Lock a bearing's inner ring to a plain 30 mm shaft, h6 to h9, using only common hand tools, and let it be released the same way. The inner ring ends in a short cam, 0.8 mm off the shaft's centre. The cam is 37 mm across at its free end and narrows by 7° per side over the 4.2 mm back to a shoulder. There is 20 mm of free shaft beyond the cam's end. The shaft turns one way at up to 1,500 rpm and pushes with up to 1 kN along its axis. Parts are greasy and work outdoors; 20,000 a year.

A recess with the cam's own 0.8 mm offset slips over it in one position and wedges when turned. The recess is 37.2 mm at the mouth and widens at the same 7°, leaving a 0.59 mm gap that closes after about 43°. The taper draws the collar toward the ring.

The body is 42CrMo4, turned from tube with the recess bored off centre, then plated. At 44 mm across, it keeps 2.1 mm of wall at the thinnest point of the recess.

Beyond the cam, 12 mm of full section with a 30.1 mm bore holds a radial M8 × 1 set screw, which stops the collar backing off. At 12 N m the screw presses with 7.5 kN. Over about 5 mm of thread, clear of the screw's tapered tip and counting half the cylinder as metal, that is about 120 MPa in shear, which this steel carries easily. A 5.5 mm blind hole a quarter turn away takes a drift for turning the collar and stops 3.4 mm short of the bore.

The part in FreeCAD (millimetres):

```python
"""Collar."""

import math

import FreeCAD as App
import Part
from FreeCAD import Vector

CHAMFER = 0.5
CAM_END = 18.2
CAM_OFFSET = 0.8
CAM_TAPER = 7
COLLAR_D, COLLAR_WIDTH, COLLAR_FACE, COLLAR_CHAMFER = 44, 16, 30.2, 1
COLLAR_MOUTH, COLLAR_BORE = 37.2, 30.1  # it slips over cam and shaft
DRIFT_D, DRIFT_SINK, DRIFT_DEPTH = 5.5, 6.5, 3.5
SCREW_D = 8
SCREW_SINK = 8.5
TAPER = math.tan(math.radians(CAM_TAPER))
COLLAR_BACK = COLLAR_FACE - COLLAR_WIDTH
COLLAR_FLOOR_D = COLLAR_MOUTH + 2 * TAPER * (CAM_END - COLLAR_BACK)
SCREW_Z = (CAM_END + COLLAR_FACE) / 2
SCREW = App.Placement(Vector(0, COLLAR_D / 2, SCREW_Z), App.Rotation(Vector(1, 0, 0), -90))
DRIFT = App.Placement(Vector(COLLAR_D / 2, 0, SCREW_Z), App.Rotation(Vector(0, 1, 0), 90))


def rims(shape, diameter, z):
    """The circular edges of this diameter at height z."""
    return [
        e for e in shape.Edges
        if isinstance(e.Curve, Part.Circle)
        and abs(e.Curve.Radius - diameter / 2) < 1e-4
        and abs(e.CenterOfMass.z - z) < 1e-4
    ]


def countersunk_hole(diameter, sink, depth):
    """Cutter going down from the origin, with a 90 degree countersink that runs on 1 mm above it."""
    down = Vector(0, 0, -1)
    hole = Part.makeCylinder(diameter / 2, depth, Vector(0, 0, 0), down)
    cone = Part.makeCone(sink / 2 + 1, 0, sink / 2 + 1, Vector(0, 0, 1), down)
    return hole.fuse(cone)


collar = Part.makeCylinder(COLLAR_D / 2, COLLAR_WIDTH, Vector(0, 0, COLLAR_BACK))
collar = collar.makeChamfer(COLLAR_CHAMFER, rims(collar, COLLAR_D, COLLAR_FACE))
collar = collar.makeChamfer(CHAMFER, rims(collar, COLLAR_D, COLLAR_BACK))

collar = collar.cut(Part.makeCylinder(COLLAR_BORE / 2, COLLAR_WIDTH + 2, Vector(0, 0, COLLAR_BACK - 1)))
collar = collar.makeChamfer(CHAMFER, rims(collar, COLLAR_BORE, COLLAR_FACE))

collar = collar.cut(Part.makeCone(
    COLLAR_MOUTH / 2, COLLAR_FLOOR_D / 2, CAM_END - COLLAR_BACK, Vector(0, CAM_OFFSET, COLLAR_BACK)))
collar = collar.makeChamfer(CHAMFER, rims(collar, COLLAR_MOUTH, COLLAR_BACK))

collar = collar.cut(countersunk_hole(SCREW_D, SCREW_SINK, COLLAR_D / 2).transformed(SCREW.toMatrix()))
collar = collar.cut(countersunk_hole(DRIFT_D, DRIFT_SINK, DRIFT_DEPTH).transformed(DRIFT.toMatrix()))

result = collar
Part.show(result)
```
